The arms of a spraying drone fold on pins like this, one to an arm. The pin must carry the arm and also keep its joint pressed together.

Distances run along the pin from the outer face of the arm's first bush:
- First ear: from 0.3 to 7 mm behind that face, bore 8.0.
- Arm with two flanged bushes: from 0 to 24 ahead, bore 5.02, flanges 11 across.
- Second ear: from 24 to 31, bore 5.0.
- Outside it, a stack of disc springs, bore 4.2 and 2.8 high under load, then an M4 lock nut 5 high.

The springs pull with 800 N all the time, drawing the first bush toward the second ear. Across the pin the arm loads it with up to 1.35 kN. The arm swings through 92° by hand, among spray chemicals. The nut must be tightened with the arm in place. 1,200 a year.

The pin is a bearing and a tension bolt at once, so it is stepped. An 8 mm head slides through the first ear and presses on the bush's flange. A 5 mm shank runs through arm and second ear, and an M4 thread takes springs and nut.

The shank is 30.5 long, 0.5 short of the ear's outer face. If it stood out, the springs, with their 4.2 bore, would press on its step instead of the ear.

Across the pin, 1.35 kN in double shear is 35 MPa. Bending loads it far more. With the force spread over the arm's 24 mm and each ear's 7, the moment is 1350 × (24 + 2 × 7) / 8 = 6.4 N m, which is 535 MPa in the 4.96 mm shank, or 577 with the springs' pull. At 45 HRC the steel yields above 1,000 MPa, so the pin holds; left soft, it would bend. In tension alone the weakest section is the 2.9 mm thread relief: 800 N over 6.6 mm² gives 121 MPa.

I use 420 stainless, turned, hardened to 45 HRC for strength and wear, and passivated. Shank and head are ground after hardening to 4.96 and 7.96, so both slide. A 4 mm hexagon socket holds the pin while the nut is turned.

CAD program (build123d, mm):

```python
"""Hinge pin. The head slides in the first ear and bears at z = 0 on the first bush of the keel, the arm's part between the ears; ahead of that face is -z. Disc springs under the nut keep 800 N on both flanges, for 1.5 N m of friction."""

from build123d import *

FORK_W = 38
PIN_D = 5
PIN_PLAY = 0.04
BUSH_FLANGE = (11, 1)
PIN_HEAD, PIN_KEY, PIN_THREAD, PIN_RELIEF = (8, 11.5), 4, (4, 10), (2.9, 1.6)
KEEL_W = 22
KEEL_HALF = KEEL_W / 2 + BUSH_FLANGE[1]
HIGH = (Align.CENTER, Align.CENTER, Align.MAX)


def turned(*profile):
    """A body of revolution about z through the points (radius, height)."""
    with BuildPart() as part:
        with BuildSketch(Plane.XZ):
            Polygon(*profile, align=None)
        revolve(axis=Axis.Z)
    return part.part


PIN_SHANK = KEEL_HALF + FORK_W / 2 - 0.5

shank, end = (PIN_D - PIN_PLAY) / 2, -PIN_SHANK - PIN_THREAD[1]
thread, relief = PIN_THREAD[0] / 2, PIN_RELIEF[0] / 2
head, high = (PIN_HEAD[0] - PIN_PLAY) / 2, PIN_HEAD[1]
with BuildPart() as part:
    add(turned((0, end), (thread - 0.5, end), (thread, end + 0.5), (thread, -PIN_SHANK - PIN_RELIEF[1]), (relief, -PIN_SHANK - PIN_RELIEF[1]),
               (relief, -PIN_SHANK), (shank - 0.3, -PIN_SHANK), (shank, 0.3 - PIN_SHANK), (shank, 0), (head - 0.3, 0), (head, 0.3),
               (head, high - 0.5), (head - 0.5, high), (0, high)))
    with Locations((0, 0, high)):
        Cylinder(PIN_KEY / 2, 3.5, align=HIGH, mode=Mode.SUBTRACT)
    with BuildSketch(Plane.XY.offset(high)):
        RegularPolygon(PIN_KEY / 2 + 0.02, 6, major_radius=False)
    extrude(amount=-2.5, mode=Mode.SUBTRACT)

result = part.part
```
